- Houses the swivel at one end of a coping saw's blade.
- Datum: where the lock stem's axis crosses the blade's line. "Out" is away from mid-blade.
- Inside, from the inner end: ball bearing 6 x 10 x 3; washer 12 x 1.6; thrust bearing 6 x 12 x 4.5; then a turning sleeve, 11.93 across, from 8.9 in to 13.3 out. A 5.93 mm blade holder passes through everything.
- The sleeve's outer end must stand clear, as a 15 mm nut bears on it. The blade's pin comes to 22 in.
- The sleeve has a groove 3.5 wide and 9 across at its floor, 4.3 out, by which it must be kept in. Its lock seats, at the datum, should be visible.
- Lock stem: 4 mm, from the frame's side.
- Frame arm: tongue 4.9 thick, ending 8.8 from the blade's line, with 2.1 mm holes 11.8 from it and 19.4 apart. Behind the tongue the arm is 9 thick and ends in a V, whose flanks lie 30° off the blade's line and meet 9.7 from it, rounded to a 3 mm radius.
- Loads: 375 N inward; 570 N sideways on the stem; 2.5 N m tipping the sleeve.
- Dusty, damp workshops. 2,000 a year.

All bearing seats are bored from the outer end, so they line up: 12 mm for the sleeve, thrust bearing and washer, 10 mm for the nose bearing, then a 7.5 mm exit behind a 1 mm lip. The washer rests on the step from 12 to 10 mm, 35 mm² in area, so 375 N presses with only 11 MPa. That lets the barrel be 6061-T6, milled from bar and anodised.

The body is 32 mm long and ends 0.5 mm short of the sleeve's face. Flats leave 1 mm of wall beside the 12 mm bore; a band at the mouth, where a tipped sleeve presses, has 2 mm.

The lug is 9 mm thick with a 5 mm fork, and takes two 2 mm rivets. A 4.2 mm hole in the fork's floor guides the lock stem and backs its tip. Beside it a 2.5 mm dowel hole leads to the sleeve's groove; once the tongue is in, the dowel cannot back out. A slot through both faces shows the lock seats.

The part in CadQuery (millimetres):

```python
"""Barrel."""

from math import radians, tan
import cadquery as cq

EDGE = 0.5
PRESS = 0.01  # a dowel's hole is this much undersize
END_GAP = 0.2  # half of it is left under the end of the arm's tongue
PADS = ((-31, 8), (-21.3, 9))  # the frame arm's tip thickens in two steps: start, thickness; the lug matches the last
VEE_X, VEE_ANGLE, VEE_R, VEE_GAP = -9.7, 30, 3, 0.1
TONGUE_T = 5
TONGUE_X = -8.8
RIVET_X = -11.8
RIVET_PITCH = 19.4
RIVET_HOLE = 2.1
BARREL_IN, BARREL_OUT, BARREL_R, DOME_R = -19.2, 12.8, 9.5, 6
NOSE_HALF, NOSE_R, BAND_STEP, BAND_Y, RAMP_ANGLE = 7, 5.5, 1, 5.5, 30
LUG_T, EAR_R = PADS[-1][1], 1
SIGHT_L, SIGHT_W, SIGHT_Y, EXIT_D = 6.5, 3.8, 0.5, 7.5
BORE_D = 12
LIP = 1
RADIAL_D = 10
RADIAL_H = 3
END_PLAY = 0.2
RETAINER_Y = 4.3
RETAINER_D = 2.5
GUIDE_D = 4.2
FORK_X = TONGUE_X + END_GAP / 2
NOSE_FLOOR = BARREL_IN + LIP
BORE_FLOOR = NOSE_FLOOR + RADIAL_H + END_PLAY
RIVETS = [(RIVET_X, side * RIVET_PITCH / 2) for side in (-1, 1)]


def vee_at(y, gap=0):
    """The point of the V between arm and barrel at y."""
    return VEE_X + gap - abs(y) * tan(radians(VEE_ANGLE)), y


def across(y):
    """The plane square to the blade at y; it faces the blade's middle."""
    return cq.Workplane("XZ", origin=(0, y, 0))


def barrel_section(step=0):
    """Flats and round of the barrel's nose, or of its band, which stands a step higher."""
    return (
        cq.Sketch()
        .push([(-BARREL_R, 0)])
        .rect(2 * (BARREL_R + NOSE_HALF + step), 2 * (NOSE_HALF + step))
        .reset()
        .vertices()
        .fillet(NOSE_R + step)
        .reset()
    )


def lug():
    """The barrel's lug, equally thick on both sides of z = 0, with all its edges chamfered."""
    ears = [vee_at(side * BARREL_OUT, VEE_GAP) for side in (1, -1)]
    return (
        cq.Workplane("XY", origin=(0, 0, -LUG_T / 2))
        .polyline([(-BORE_D / 2, -BARREL_OUT), (-BORE_D / 2, BARREL_OUT), ears[0], vee_at(0, VEE_GAP), ears[1]])
        .close()
        .extrude(LUG_T)
        .edges("|Z").edges("<<X[1]").fillet(VEE_R)
        .edges("|Z").edges("<X").fillet(EAR_R)
        .faces("|Z").edges().chamfer(EDGE)
    )


band = across(BARREL_OUT).placeSketch(barrel_section(BAND_STEP)).extrude(BARREL_OUT - BAND_Y)
ramp = (
    across(BAND_Y)
    .placeSketch(barrel_section(BAND_STEP))
    .extrude(BAND_STEP / tan(radians(RAMP_ANGLE)), taper=RAMP_ANGLE)
)
nose = across(BARREL_OUT).placeSketch(barrel_section()).extrude(BARREL_OUT - BARREL_IN)
dome = (
    cq.Workplane("XY")
    .moveTo(0, BARREL_IN)
    .lineTo(BARREL_R - DOME_R, BARREL_IN)
    .tangentArcPoint((BARREL_R, BARREL_IN + DOME_R), relative=False)
    .lineTo(BARREL_R, BARREL_OUT)
    .lineTo(0, BARREL_OUT)
    .close()
    .revolve(360, (0, 0, 0), (0, 1, 0))
)
barrel = band.union(ramp).union(nose).intersect(dome).union(lug())

# fork
barrel = barrel.cut(
    cq.Workplane("XY").box(20, 40, TONGUE_T, centered=(False, True, True)).translate((FORK_X - 20, 0, 0))
)

for d, floor in ((EXIT_D, BARREL_IN), (RADIAL_D, NOSE_FLOOR), (BORE_D, BORE_FLOOR)):
    barrel = barrel.cut(across(BARREL_OUT).circle(d / 2).extrude(BARREL_OUT - floor))

# window in which the lock seats show
barrel = barrel.cut(
    cq.Workplane("XY").center(0, SIGHT_Y).slot2D(SIGHT_L, SIGHT_W, 90).extrude(BARREL_R, both=True)
)

barrel = barrel.cut(cq.Workplane("XY").pushPoints(RIVETS).circle(RIVET_HOLE / 2).extrude(LUG_T, both=True))

# for the lock stem and the retaining pin
barrel = barrel.cut(
    cq.Workplane("YZ")
    .circle(GUIDE_D / 2)
    .moveTo(RETAINER_Y, 0)
    .circle((RETAINER_D - PRESS) / 2)
    .extrude(FORK_X)
)

result = barrel
```
